- Holds the laminated stator core of a large generator inside its tubular frame, centres it and takes its torque.
- Datum: machine axis, and the core's rear end face.
- Frame bore 704 mm; core 684 mm outside diameter and 600 mm long. Cooling air passes between the two.
- Six supports at 60 degrees. At each, the core has a nose 15.9 mm wide that reaches a radius of 346 mm.
- The core slides in from the front and must stop at the datum face. A weld bead to each support at the core's front end then keeps it there.
- Torque 6,050 N m steady; allow ten times that for a short circuit.
- Up to about 150 °C.
- 720 a year.

Frame and core are only 10 mm apart in radius, so flat bar fits the gap. A 40 x 12 mm bar of S235 is sawn to 640 mm, and its two back edges rest on the frame's bore for welding.

Welding pulls the frame out of round, so all six bars are bored together afterwards, to 683.91 mm for a light press on the core. The cut stops 20 mm before the rear end and leaves a shoulder about 2 mm high, which the core meets.

A keyway 16 mm wide takes the nose with 0.1 mm of play. Each bar carries 6,050 / 0.344 / 6 = 2.9 kN. On a flank 4 mm high and 600 long that is 1.2 MPa, and 12 MPa in a short circuit. The press fit therefore only has to centre the core. Nearly 5 mm of steel remains under the keyway.

The model, in build123d:

```python
"""Core bar. Flat bar 40 x 12, bored and keywayed with the frame after welding. y is the machine axis and points to the front; the core's rear end face lies at y = -970."""

import math
from build123d import *

def row(first, step, count):
    return [first + step * k for k in range(count)]


def about(middle, step, count=2):
    return row(middle - step * (count - 1) / 2, step, count)


FRAME_R = 360
FRAME_WALL = 8
FRAME_BORE = FRAME_R - FRAME_WALL
CORE_Y = (-970, -370)
CORE_D = 684
CORE_KEY_WIDE = 16
CORE_KEY_R = CORE_D / 2 + 4
PRESS = 0.09
CUT = Mode.SUBTRACT


def outline(*points):
    """A face through corners (u, v) or (u, v, radius)."""
    corners = [Vector(p[0], p[1]) for p in points]
    ends, edges = [], []
    for k, (point, here) in enumerate(zip(points, corners)):
        radius = point[2] if len(point) > 2 else 0
        if not radius:
            ends.append((here, here, None))
            continue
        back, on = (corners[k - 1] - here).normalized(), (corners[(k + 1) % len(corners)] - here).normalized()
        half = math.acos(back.dot(on)) / 2
        start, end = (here + way * (radius / math.tan(half)) for way in (back, on))
        crown = here + (back + on).normalized() * (radius / math.sin(half) - radius)
        ends.append((start, end, Edge.make_three_point_arc(start, crown, end)))
    for (_, end, arc), (start, _, _) in zip(ends, ends[1:] + ends[:1]):
        edges += [arc] if arc else []
        edges += [Edge.make_line(end, start)] if (start - end).length > 1e-6 else []
    return Face(Wire(edges))


def rect(u0, u1, v0, v1, radius=0):
    return outline((u0, v0, radius), (u1, v0, radius), (u1, v1, radius), (u0, v1, radius))


def disc(d, u=0, v=0):
    return Face(Wire.make_circle(d / 2, Plane((u, v, 0))))


VIEWS = {"X": (Plane.YZ, Vector(1, 0, 0)), "Y": (Plane.XZ, Vector(0, 1, 0)), "Z": (Plane.XY, Vector(0, 0, 1))}


def pads(axis, starts, length, sketch, mode=Mode.ADD):
    """Extrudes one sketch or several along an axis, from each of the starts. A sketch is in (y, z) for X, (x, z) for Y and (x, y) for Z."""
    plane, way = VIEWS[axis]
    faces = [Pos(way * start) * (plane * face) for start in starts for face in (sketch if isinstance(sketch, list) else [sketch])]
    extrude(faces, amount=abs(length), dir=way * math.copysign(1, length), mode=mode)


def pad(axis, start, end, sketch, mode=Mode.ADD):
    pads(axis, [start], end - start, sketch, mode)


def drill(axis, start, end, d, places):
    pad(axis, start, end, [disc(d, u, v) for u, v in places], CUT)


def core_keyway():
    """Its corners (x, z)."""
    (low, high), mouth, floor = about(0, CORE_KEY_WIDE), CORE_D / 2 - 5, CORE_KEY_R + 0.5
    return [(mouth, low), (floor, low), (floor, high), (mouth, high)]


back = math.sqrt(FRAME_BORE ** 2 - 20 ** 2)
with BuildPart() as bar:
    pad("Y", CORE_Y[0] - 20, CORE_Y[1] + 20, rect(back - 12, back, -20, 20))
    drill("Y", CORE_Y[0], CORE_Y[1] + 20, CORE_D - PRESS, [(0, 0)])
    pad("Y", CORE_Y[0] - 20, CORE_Y[1] + 20, outline(*core_keyway()), CUT)

result = bar.part
```
